In a prosthetic finger two strands of braided cord, 0.6 mm thick, leave a drum at the knuckle and run up to the fingertip. A gear wheel turns between them. This part keeps the strands apart and bends them into line.

It spans a fork whose lugs are 5.5 mm apart inside and 10.8 outside; the lugs can be bored to suit. Measured from the bore's axis and the fork's middle:
- strand centres: 2.35 to each side, 1.15 behind the axis
- gear teeth: out to 1.75 each side
- motor case: begins 1.55 behind the axis

Each strand pulls with up to 46 N, bends by about 15° and slides a little at every grip. It must not fray. Sweat can reach the joint. Needed: 1,200 a year.

A strand that bends 15° at 46 N presses with only 2 × 46 × sin 7.5° = 12 N, so strength is no issue. What matters is a smooth surface in the right place.

The pin is turned from 303 stainless, which cuts cleanly and stands occasional sweat, and then polished for the cord. It is 2.5 mm thick, which leaves 0.3 mm to the motor case, and 10.8 long, flush with both lugs.

Two round grooves at 2.35 mm from the middle hold the strands. Their root is 1.7 mm thick, so a 0.6 mm cord lies with its centre 1.15 mm from the axis, as asked. The groove's radius of 0.5 is larger than the cord's 0.3, and the cord isn't pinched. The cord's inner edge stays 0.3 mm clear of the teeth.

One end has a 0.2 mm chamfer to lead the pin into its bores.

The part in build123d (millimetres):

```python
"""Guide pin."""

from build123d import *

CUT = Mode.SUBTRACT
DRUM_W = 5.4
GUARD_W = 4
TENDON_X = (GUARD_W + DRUM_W) / 4  # a strand lies on each shoulder of the drum
GUIDE_D = 2.5
GUIDE_ROOT = 1.7
GUIDE_R = 0.5
LUG_W = 10.8

with BuildPart() as pin:
    Cylinder(GUIDE_D / 2, LUG_W)
    chamfer(pin.edges().sort_by(Axis.Z)[-1], 0.2)
    with Locations((0, 0, -TENDON_X), (0, 0, TENDON_X)):
        Torus(GUIDE_ROOT / 2 + GUIDE_R, GUIDE_R, mode=CUT)

result = pin.part
```
